- Closes the window through which a servo motor's leads pass from the brake chamber to the encoder chamber, and holds two plug sockets there.
- Datum: the web's rear face, and the window's centre along its length.
- Window: round-ended, 28.5 x 8.5 mm at the datum, widening to 28.8 x 8.8 mm at 3 mm depth; the web is 4 mm thick.
- Socket one: 6 x 13 mm, centred at -5 mm. Socket two: 4.5 x 6.5 mm, centred at +6.5 mm. Long sides lie along the window.
- Each socket has two collars, 0.6 mm proud on both long sides. The free space between them runs from 3 mm below the datum to 1.2 mm above.
- Two sensor leads, 1 mm thick, at 12.2 and 13.4 mm. Their plug is already fitted, so they can't be threaded through a hole.
- Brake dust on one side; hot motor air. 10,000 a year.

The piece has to stretch over the socket collars and then close tight, so it is a soft moulding. Silicone stands the heat.

The body is 29 x 9 mm and 3 mm deep, slightly larger than the window all along, so it seals by its own squeeze. A lip 1.2 mm thick and 0.4 mm wider all round stops it at the web. Body and lip together fill the 4.2 mm between the collars, which keeps the sockets from moving either way.

Both socket openings are 0.2 mm undersize. Nearly 2 mm of rubber is left between them, and about 1.5 mm or more beside them.

The sensor leads lie in a notch that is open at the end of the grommet, so they are laid in from the side. At 0.9 mm it pinches the 1 mm leads.

The part in CadQuery (millimetres):

```python
"""Lead grommet. Shuts the shield's window against the brake's dust. It is stretched over the sockets' collars, and the thermistors' leads lie in its open notch."""

import cadquery as cq

WINDOW = (29, 9)
GROMMET_IN, GROMMET_LIP, GROMMET_GRIP = 3, 1.2, 0.9  # its notch is so much of the wires' size
MOTOR_SOCKET, BRAKE_SOCKET = (6, 13), (4.5, 6.5)  # thickness and width
MOTOR_SOCKET_Y, BRAKE_SOCKET_Y, SENSOR_LEAD_Y = -5, 6.5, (12.2, 13.4)  # along the window
SOCKET_WALL = 0.7
SIGNAL_WIRE = 1

grommet = cq.Workplane("XY").slot2D(*WINDOW, angle=90).extrude(-GROMMET_IN)
lip = cq.Workplane("XY").slot2D(WINDOW[0] + 0.8, WINDOW[1] + 0.8, angle=90).extrude(GROMMET_LIP)
grommet = grommet.union(lip)

for size, y in ((MOTOR_SOCKET, MOTOR_SOCKET_Y), (BRAKE_SOCKET, BRAKE_SOCKET_Y)):
    socket = (
        cq.Workplane("XY")
        .box(size[0] - 0.2, size[1] - 0.2, 2 * GROMMET_IN)
        .edges("|Z")
        .fillet(SOCKET_WALL)
        .translate((0, y, 0))
    )
    grommet = grommet.cut(socket)

notch_width = GROMMET_GRIP * SIGNAL_WIRE
notch = (
    cq.Workplane("XY")
    .center(0, WINDOW[0] / 2)
    .slot2D(2 * (WINDOW[0] / 2 - SENSOR_LEAD_Y[0]) + notch_width, notch_width, angle=90)
    .extrude(GROMMET_IN, both=True)
)
grommet = grommet.cut(notch)

result = grommet
```
